The baffle turns a falling sheet of water down to the bottom of the next rinse station. Datum: the tank's floor. It stands between two long PP walls 762 mm apart, 31.75 mm downstream of a weir. Two ribs on the weir, 457.2 mm apart on centres, fill that gap and run from 76.2 to 800.1 mm high. The baffle is clamped against them and welded to their ends, so about 25 mm of each rib must show below it. The tank's rim starts at 800.1 mm; stay below it.

Up to 40 L/min passes underneath. Water stands at the same level on both sides, also during draining. The weir, 19.05 mm thick, then holds back up to 749.3 mm of water alone, and pushes on the baffle through the ribs. The seams to the walls can be reached only from the face away from the weir, and must leave no open crevice behind. Water is at 15 to 60 °C with dilute acids and caustic. Sixty are needed a year.

With equal water on both faces the baffle carries no head of its own. With its station drained, it bends with the weir and takes a share of that load, by the cube of thickness: 12.7³ / (12.7³ + 19.05³) = 23%. At the foot the weir bears 648 mm of water, 6.4 kPa, so the baffle's share is about 1.5 kPa. Over 762 mm between the walls, with no help from the floor or from stiff seams, that bends it to 0.75 × 0.0015 MPa × (762 / 12.7)², about 4 MPa. PP yields at some 15 MPa at 60 °C, so 12.7 mm PP sheet is enough. PP also welds to the walls and ribs.

It is 762 mm wide and 698.5 mm high. The top is flush with the ribs at 800.1 mm. The foot is 101.6 mm above the floor, which leaves 25.4 mm of each rib showing for its weld. At 40 L/min the water passes below at 0.00067 m³/s / (0.1016 × 0.762 m²), about 9 mm/s, too slow to disturb the work.

The side seams decide the edge shape. A fillet on one face would leave a crevice on the other, so both upright edges are bevelled 11.5 mm on the open face. Only 1.2 mm of square edge remains, and the weld can go right through from one side.

The sheet router cuts the outline and the bevels.

The part in OpenSCAD (millimetres):

```openscad
// Baffle.

$fn = 96;

IN = 25.4;
HEIGHT = 33 * IN;
INSIDE_W = 30 * IN;
PLATE = 0.75 * IN;  // base, walls and rim
RIM_Z = HEIGHT - PLATE;
DIVIDER = 0.5 * IN;  // baffles, ribs and trough
UNDERFLOW = 4 * IN;
BAFFLE_Z = PLATE + UNDERFLOW;
BAFFLE_H = RIM_Z - BAFFLE_Z;
BAFFLE_BEVEL = 11.5;  // only one face can be reached, so the seam is welded right through from there

// A sheet lying flat, with the middle of its lower edge at the origin and its upper side edges bevelled.
module baffle(length, height, thickness, bevel) {
    translate([0, height, 0])
        rotate([90, 0, 0])
            linear_extrude(height = height)
                polygon([
                    [-length / 2, 0],
                    [length / 2, 0],
                    [length / 2, thickness - bevel],
                    [length / 2 - bevel, thickness],
                    [-length / 2 + bevel, thickness],
                    [-length / 2, thickness - bevel]
                ]);
}

baffle(INSIDE_W, BAFFLE_H, DIVIDER, BAFFLE_BEVEL);
```
